- Keeps a 230 g battery from sliding under a racing drone, where a strap pulls it up against the bottom plate.
- Datum: the centre of the plate's flat underside, x across, y along.
- Screw heads 6 mm across stand 0.3 mm proud at (0, 17) and (0, -17), and at x = 11.5 and -11.5, y = 26 and -26. They must stay reachable, and must not touch the battery's soft wrapping.
- Holes 6 mm across at x = 10 and -10, y = 10 and -10 give access to more screws.
- Windows 4.8 mm wide and 10 mm long lie at x = 8.3 and -8.3, y = 0.
- The plate is at least 29 mm wide along the pad.
- Hard landings, wet grass.
- 1,000 a year.

Grip and a little cushioning are wanted over a flat face, so the pad is rubber sheet with an adhesive back, die cut in one stroke.

At 2 mm thick it holds the battery 1.7 mm clear of the proud screw heads, before the rubber compresses.

The outline follows what must stay open. A waist 6.8 mm wide runs between the two windows. At each end it splits into two arms that spread to 26.8 mm across, inside the plate's edge. The notch between the arms leaves the screw at y = 17 free. The arms pass outside the 6 mm access holes by about 1.3 mm and stop at y = 21.5, 1.5 mm short of the corner screws' heads. So every screw can be turned with the pad in place.

The four arms put the grip near the corners, where it best resists the battery twisting. All corners are rounded, so that none starts to peel.

CAD program (FreeCAD, mm):

```python
"""Battery pad. The battery lies against z = 0; the face at z = PAD_T sticks to the plate's underside, where the datum is."""

import math

import FreeCAD as App
import Part
from FreeCAD import Vector

PAD_T = 2
PAD_QUARTER = [(3.4, 5, 6), (6.5, 13.8, 3), (13.4, 15, 2), (13.4, 21.5, 2), (4.6, 21.5, 1.5), (3.4, 12.8, 3)]


def outline(corners):
    """A face through corners (x, y, radius)."""
    points = [Vector(x, y, 0) for x, y, radius in corners]
    arcs = []
    for i, (x, y, radius) in enumerate(corners):
        corner = points[i]
        back = (points[i - 1] - corner).normalize()
        ahead = (points[(i + 1) % len(points)] - corner).normalize()
        half_angle = back.getAngle(ahead) / 2
        setback = radius / math.tan(half_angle)
        inward = (back + ahead).normalize()
        middle = corner + inward * (radius / math.sin(half_angle) - radius)
        arcs.append((corner + back * setback, middle, corner + ahead * setback))

    edges = []
    for i, (start, middle, end) in enumerate(arcs):
        edges.append(Part.Arc(start, middle, end).toShape())
        edges.append(Part.LineSegment(end, arcs[(i + 1) % len(arcs)][0]).toShape())
    return Part.Face(Part.Wire(edges))


def both_sides(half):
    """The corners of an outline that is symmetric about X = 0."""
    return half + [(-x, y, r) for x, y, r in reversed(half) if x]


def both_ends(quarter):
    """The +X half of an outline that is also symmetric about Y = 0."""
    return [(x, -y, r) for x, y, r in reversed(quarter) if y] + quarter


def pad_corners():
    return both_sides(both_ends(PAD_QUARTER))


pad = outline(pad_corners()).extrude(Vector(0, 0, PAD_T))

result = pad
Part.show(result)
```
